A small drone is switched on, and in an emergency off, by a button in its underside. A tactile switch sits on the circuit board inside; this part carries the finger's push to it.

From the outer face of the belly, inward, in mm:
- Belly: 1.1 thick, with a 5.4 hole.
- A ring inside the belly, 8.1 inner diameter and 1.8 high, surrounds the hole.
- Switch plunger: 3.5 diameter, tip at 3.4, travel 0.25, force 1.6 N.
- The button must not fall out, must not hold the switch down at rest, and must not be pressed by the ground, which is 4.2 away, or by the floor of the charging case, which is only 0.2 away when the drone is stowed.
- One per drone, 50,000 a year.

At 1.6 N and a fraction of a millimetre of travel, strength decides nothing; the fits do. A one-piece ABS moulding, parted and gated at its flange, is enough.

The finger end is 5 mm across, with 0.2 mm of clearance all round in the hole. It stands only 0.1 mm proud, so it can be felt but is far from the ground and clears the case's floor by 0.1 mm. Should the belly settle onto that floor, the button goes in by 0.1 mm, which is still short of the plunger; standing prouder would use up this margin. A 7 mm flange, 1 mm thick, rests on the inside of the belly and overlaps the hole's edge by 0.8 mm, so the button is trapped without a clip. The ring leaves the flange about 0.6 mm of room.

A 3 mm stem ends 3.2 mm from the outer face. That leaves 0.2 mm before it touches the plunger, so tolerances don't hold the switch down. Full travel is 0.45 mm, which takes the finger end 0.35 mm below the belly's surface; whether a soft fingertip follows it that far has to be tested.

CAD program (build123d, mm):

```python
"""Power button. Z points up from the ground under the drone's feet; the belly's outer face is at Z = 4.2."""

from math import radians, tan
from build123d import *

RIB_DRAFT = 1
WALL = 1.1
BELLY_Z = 4.2
BELLY_FLOOR = BELLY_Z + WALL
BOARD_Z = 12.6
SWITCH_H = 5
BUTTON_PLAY = 0.2
BUTTON_D = 5
BUTTON_FLANGE = 7


def slope(angle):
    return tan(radians(angle))


def stud(diameter, start, end, draft=RIB_DRAFT):
    """A round boss, pin or hole along Z that narrows from start to end."""
    with BuildPart() as cone:
        with BuildSketch(Plane.XZ):
            Polygon((0, start), (diameter / 2, start), (diameter / 2 - abs(end - start) * slope(draft), end), (0, end), align=None)
        revolve(axis=Axis.Z)
    return cone.part


with BuildPart() as button:
    add(stud(BUTTON_D, BELLY_FLOOR, BELLY_Z - 0.1))
    add(stud(BUTTON_FLANGE, BELLY_FLOOR, BELLY_FLOOR + 1))
    add(stud(BUTTON_D - 2, BELLY_FLOOR + 1, BOARD_Z - SWITCH_H - BUTTON_PLAY))

result = button.part
```
